Coolant enters and leaves a traction motor's water jacket through two of these.

- The jacket is a 6061 aluminium cylinder, 258 mm outside, with a wall just under 4 mm. Each port is a plain 16 mm radial hole.
- Behind the wall is a 6 mm deep water channel, which must not be blocked.
- A rubber hose of 18 mm bore pushes on and is held by a clamp.
- The joint to the jacket must stay tight for life under road shake, and is never undone.
- Water-glycol inside, spray outside.
- Number needed: 200 a year.

"Never undone" on an aluminium jacket points to a weld, so the nipple is 6061 as well. It is round throughout and is turned from bar in one piece, 35 mm long.

From the jacket outward it has three steps. A 16 mm spigot, 4 mm long, centres it in the port and ends level with the inside of the wall, so the channel stays open. A 22 mm collar, 7 mm long, stops it at depth, gives the weld an edge to run round, and keeps the hose's end away from the bead. An 18 mm tail, 24 mm long, takes the hose and its clamp.

The bore is 12 mm right through, which leaves 3 mm of wall under the clamp. Edges have a 0.5 mm lead-in so that the hose is not cut. On a plain tail the clamp alone would hold the hose. That is too little for a coolant hose under road shake: rubber sets under a clamp, the grip fades, and the hose can creep off. So the tail has a rounded ridge, 20 mm across and 3 mm long, that starts 2 mm from its free end. It is 2 mm wider than the hose's bore, and stops the clamped hose from sliding off. This leaves 19 mm between ridge and collar for the clamp.

CAD program (FreeCAD, mm):

```python
"""Hose nipple."""

import FreeCAD as App
import Part
from FreeCAD import Vector

RIDGE_D, RIDGE_ROUNDING = 20, 0.9  # the ridge keeps the clamped hose from creeping off
NIPPLE = dict(start=-4, outside=[(16, 4), (22, 7), (18, 19), (RIDGE_D, 3), (18, 2)], inside=[(12, 35)])


def contour(start, steps, sense, lead=0.5):
    """(radius, z) along a stepped outside (sense 1) or bore (-1), with a lead-in on each edge."""
    points, z = [], start
    radii = [None, *(d / 2 for d, _ in steps), None]
    for before, r, after, (_, length) in zip(radii, radii[1:], radii[2:], steps):
        proud = [other is None or (r - other) * sense > 2 * lead for other in (before, after)]
        points += [(r - sense * lead, z), (r, z + lead)] if proud[0] else [(r, z)]
        z += length
        points += [(r, z - lead), (r - sense * lead, z)] if proud[1] else [(r, z)]
    return points


def turned(start, outside, inside, lead=0.5):
    out = contour(start, outside, 1, lead)
    bore = contour(start, inside, -1, lead)
    return revolved(*out, *bore[::-1])


def revolved(*points):
    corners = [Vector(r, 0, z) for r, z in points]
    profile = Part.Face(Part.makePolygon(corners + corners[:1]))
    return profile.revolve(Vector(0, 0, 0), Vector(0, 0, 1), 360)


def make_hose_nipple():
    part = turned(**NIPPLE)
    ridge_edges = [
        e for e in part.Edges
        if isinstance(e.Curve, Part.Circle) and abs(e.Curve.Radius - RIDGE_D / 2) < 0.01
    ]
    return part.makeFillet(RIDGE_ROUNDING, ridge_edges)


result = make_hose_nipple()
Part.show(result)
```
